Under the transfer chamber, the vacuum robot's two stacked motors rise and sink by 25 mm with its arm. We need the upright that ties their shelf and the seal plate above them to the lift.

Measure from the robot's vertical axis and from the middle of the lift's table. The table's upright face is 104 mm from the axis and has four M6 threads, 13 deep, on a 46 mm square. The motor shelf's top lies 279 mm below the table's middle, the seal plate's underside 65 mm above it. Each has two 9 mm holes, 50 mm apart, on a line 94 mm from the axis. The motors' round cover is 160 mm in diameter and ends 66 mm below the table's middle.

With the chamber pumped down, air pushes the seal plate up along the axis with 1050 N. The post itself stands in clean-room air. Yearly need: 20.

The air's push acts on the robot's axis, well to one side of the lift, so the post is mainly loaded in bending. It is a flat bar of 6061-T6, 344 x 80 x 20 mm, milled from both sides. Between cover and table there are 24 mm, so 20 mm of thickness leaves 4 mm to the cover.

The weakest section is at the upper table screws, whose holes leave a section modulus of about 4000 mm³. There the stress is 1050 x 94 / 4000 = 25 MPa, about a tenth of what the alloy bears.

Four M6 x 20 screws hold the post to the table. Their heads sit in counterbores 10 mm deep, so that each screw reaches 10 mm into the table.

Each end has two M8 threads, 22 mm deep, for the shelf and the seal plate. They lie in the middle of the thickness, with 6 mm of metal on either side. The post is anodised with its threads masked.

CAD program (OpenSCAD, mm):

```openscad
// Vacuum lift post. The robot's axis is x = y = 0; z is the height above the floor, with the middle of the lift's table at 1120.

$fn = 96;
eps = 0.01;

CLEAR_6 = 6.6;  // clearance hole
MOTOR_H = 85;
TURRET_H = 46;
POST_X = 84;
POST_T = 20;
POST_W = 80;
VACUUM_TABLE_Z = 1120;
SEAL_PLATE_Z = 1185;
VACUUM_MOTOR_TOP = 1060;

POST_SCREWS = [for (y = [-25, 25]) [POST_X + POST_T / 2, y]];
TABLE_HOLES = [for (y = [-23, 23], z = [-23, 23]) [y, z]];

function shelf_z(motor_top) = motor_top - 2 * MOTOR_H - TURRET_H;

module lift_post(z0, z1, table) {
    difference() {
        translate([POST_X, -POST_W / 2, z0])
            cube([POST_T, POST_W, z1 - z0]);

        for (p = TABLE_HOLES)
            translate([POST_X, p[0], table + p[1]])
                rotate([0, 90, 0]) {
                    translate([0, 0, -eps])
                        cylinder(d = CLEAR_6, h = POST_T + 2 * eps);
                    translate([0, 0, -eps])
                        cylinder(d = 11, h = 10 + eps);
                }

        for (p = POST_SCREWS) {
            translate([p[0], p[1], z1 - 22])
                cylinder(d = 8, h = 22 + eps);
            translate([p[0], p[1], z0 - eps])
                cylinder(d = 8, h = 22 + eps);
        }
    }
}

lift_post(shelf_z(VACUUM_MOTOR_TOP) - 3, SEAL_PLATE_Z, VACUUM_TABLE_Z);
```
